This is the small central gear of a 5:1 planetary stage with a fixed ring of 72 teeth. Distances start at the end face of the shaft that drives it.
- Shaft: 12 mm across at its end, with an 8 H6 hole 13.5 mm deep. Its front bearing is already on when this gear is fitted.
- Three planets of 27 teeth, module 0.7, 20°, on a 31.5 mm circle, from 2.1 to 10.1 mm.
- A fixed disc with an 18.5 mm bore surrounds the gear from 1.4 to 1.9 mm.
- The next stage's sun begins at 10.4 mm and turns at a fifth of the speed; the two must not touch.
- Torque 3.8 Nm, both ways, at up to 6,000 rpm, in grease.
- 1,500 a year.

A ratio of 5 in a 72-tooth ring needs 18 teeth. Each planet takes 3.8 / 3 / 0.0063 = 201 N, which gives about 120 MPa at the roots. The flanks meet a planet more than twice in every turn, so wear decides: 16MnCr5, hobbed, case-hardened and polished.

The 14 mm tips would not pass a 12 mm bearing, so the gear is a separate piece with a shank. The shank is 12 mm long and ground to 8.03 mm. At its loosest it is 0.018 mm tight and holds about 13 Nm, so no key weakens it. A relief groove under the teeth lets the grinding wheel run out and the gear sit flat on the shaft.

The teeth run the full 9.7 mm from the shaft's face. That covers 7.6 mm of the planets and leaves 0.7 mm to the next sun. Chamfered tips help it slide into mesh.

The part in FreeCAD (millimetres):

```python
"""First sun."""

import FreeCAD as App
import Part
from FreeCAD import Vector
from math import acos, cos, pi, radians, sin, tan

LEAD_IN = 0.5
EDGE = 0.3
END_PLAY = 0.2  # of each planetary stage
RELIEF, RELIEF_DEPTH = 1, 0.2  # run-out for the grinding wheel
MODULE, PRESSURE_ANGLE, THINNING = 0.7, 20, 0.02
FIRST_TEETH, FIRST_WIDTH = 18, 8
WASHER = 0.3
DISC = 0.5
SUN_SHANK_D = 8
SUN_SHANK = 12
SUN_PRESS = 0.03
SUN_GAP = 0.7  # between the ends of the two suns
SPIGOT_END_AT = 43.4
BEVEL_SHAFT_END_AT = 42
FIRST_AT = SPIGOT_END_AT + DISC + END_PLAY
FIRST_CARRIER_AT = FIRST_AT + FIRST_WIDTH + WASHER
FIRST_SUN = FIRST_CARRIER_AT - SUN_GAP - BEVEL_SHAFT_END_AT


def polar(radius, angle):
    return Vector(radius * cos(angle), radius * sin(angle), 0)


def half_section(corners):
    """The half section of a round piece, from (diameter, z) corners."""
    points = [Vector(d / 2, 0, z) for d, z in corners]
    return Part.Face(Part.makePolygon(points + points[:1]))


def revolved(section):
    return section.revolve(Vector(0, 0, 0), Vector(0, 0, 1), 360)


def tip_d(teeth):
    return MODULE * (teeth + 2)


def half_tooth(radius, teeth, module, thinning):
    """Half the angle that an involute tooth takes at this radius."""
    pitch_r, pressure = module * teeth / 2, radians(PRESSURE_ANGLE)
    roll = acos(min(1, pitch_r * cos(pressure) / radius))
    return (pi * module / 2 - thinning) / (2 * pitch_r) + tan(pressure) - pressure - tan(roll) + roll


def flank(teeth, inner_d, outer_d, thinning):
    """(radius, half angle) along one flank, outward."""
    radii = [(inner_d + (outer_d - inner_d) * share) / 2 for share in (0, 0.15, 0.4, 0.7, 1)]
    return [(r, half_tooth(r, teeth, MODULE, thinning)) for r in radii]


def spline(points):
    curve = Part.BSplineCurve()
    curve.interpolate(points)
    return curve.toShape()


def toothed_outline(teeth, side, root_d):
    """Teeth with this flank, the first on +x."""
    pitch, edges = 2 * pi / teeth, []
    (foot_r, foot), top_r = side[0], side[-1][0]
    for k in range(teeth):
        up = [polar(r, k * pitch - half) for r, half in side]
        down = [polar(r, k * pitch + half) for r, half in reversed(side)]
        next_foot = polar(foot_r, (k + 1) * pitch - foot)
        edges += [spline(up), Part.Arc(up[-1], polar(top_r, k * pitch), down[0]).toShape(), spline(down),
                  Part.Arc(down[-1], polar(root_d / 2, (k + 0.5) * pitch), next_foot).toShape()]
    return Part.Face(Part.Wire(edges))


def spur_outline(teeth):
    base_d = MODULE * teeth * cos(radians(PRESSURE_ANGLE))
    return toothed_outline(teeth, flank(teeth, base_d, tip_d(teeth), THINNING), MODULE * (teeth - 2.5))


def tip_chamfer_section(diameter, z, way):
    """Takes the corner off the teeth at the face z, so that they slide into mesh; way points into the gear."""
    return half_section([(diameter - 2 * EDGE, z), (diameter + 2 * EDGE, z), (diameter + 2 * EDGE, z + way * 2 * EDGE)])


def spur_gear(teeth, width):
    gear = spur_outline(teeth).extrude(Vector(0, 0, width))
    for z, way in ((0, 1), (width, -1)):
        chamfer = revolved(tip_chamfer_section(tip_d(teeth), z, way))
        # half a pitch round, the seam lies in a tooth gap
        gear = gear.cut(chamfer.rotated(Vector(0, 0, 0), Vector(0, 0, 1), 180 / teeth))
    return gear


shank_d, relief_d = SUN_SHANK_D + SUN_PRESS, SUN_SHANK_D - 2 * RELIEF_DEPTH
shank = revolved(half_section([
    (0, -SUN_SHANK),
    (shank_d - 2 * LEAD_IN, -SUN_SHANK),
    (shank_d, -SUN_SHANK + LEAD_IN),
    (shank_d, -RELIEF),
    (relief_d, -RELIEF),
    (relief_d, 0),
    (0, 0),
]))

result = spur_gear(FIRST_TEETH, FIRST_SUN).fuse(shank)
Part.show(result)
```
